The floor of an instrument pod is 1.5 mm aluminium sheet and carries a sonar on a strut bolted to its middle. It flexes too much alone. Two identical stiffeners are to run fore and aft, one each side of the strut. 24 a year, in a dry space.

Datum: the floor's top, midway between the end walls, which are 526.2 mm apart.
- The sonar's weight and a 50 N push at its face put about 90 N on each stiffener at mid-length.
- An equipment rack's upright leg stands against one side of the stiffener. Two M5 screws join them, 140 mm fore and aft and 19.5 mm up.
- At one end a frame is welded to the wall, 4.8 mm thick, with its lower edge 7.5 mm above the floor. You have to pass under it.

The piece should fit either side and either way round.

A flat bar on edge is stiff for its weight; a flanged one would be stiffer still, but has to be folded. At 3.04 x 35 mm its second moment is about 10,900 mm⁴, against 136 mm⁴ for the whole width of floor sheet. With 90 N at mid-length of 526 mm the moment is 11.8 N m and the stress 11,800 / 620 mm³ = 19 MPa.

It runs the full length between the walls. The last 9.5 mm at each end is only 7 mm high, which slips under the frame with 0.5 mm to spare. From there the edge slopes up to full height 100 mm from the end. Both ends are alike, though only one needs it, so there is no left or right piece.

The rack screws pass through 5.5 mm holes 19.5 mm up, near the middle of the height, where bending stress is low. The 5052-H32 plate welds to the floor, and laser cutting finishes it with no folds.

The part in CadQuery (millimetres):

```python
"""Stringer, drawn lying flat: x runs fore and aft from mid-length, y is the height over the floor's top, z the thickness.

POD_FLOOR (the floor's underside) and STRINGER_SCREW_Z are counted from a level 28.52 below the floor's top.
"""

import cadquery as cq

SIDES = -1, 1
SKIN = 1.52
SHEET = 1.9
PLATE = 3.04
THICK = 4.76
CLEAR = {3: 3.4, 4: 4.5, 5: 5.5, 6: 6.6, 8: 9, 12: 12.3, 16: 16.2, 20: 20.3, 22: 22.3, 48: 48.4}
POD_L = 530
POD_FLOOR = 27
STRINGER_H, STRINGER_END, STRINGER_RAMP, STRINGER_SCREW_Z = 35, 7, 100, 48
RACK_SCREW_DX = 140
FLOOR_TOP = POD_FLOOR + SKIN
POD_INSIDE = POD_L / 2 - SHEET


def both_ways(half):
    """A symmetric outline from its half on the positive side."""
    return [*half, *[(-a, b) for a, b in reversed(half)]]


stringer = (
    cq.Workplane("XY")
    .polyline(both_ways([(POD_INSIDE, 0), (POD_INSIDE, STRINGER_END), (POD_INSIDE - 2 * THICK, STRINGER_END), (POD_INSIDE - STRINGER_RAMP, STRINGER_H)]))
    .close()
    .pushPoints([(s * RACK_SCREW_DX, STRINGER_SCREW_Z - FLOOR_TOP) for s in SIDES])
    .circle(CLEAR[5] / 2)
    .extrude(PLATE)
)

result = stringer
```
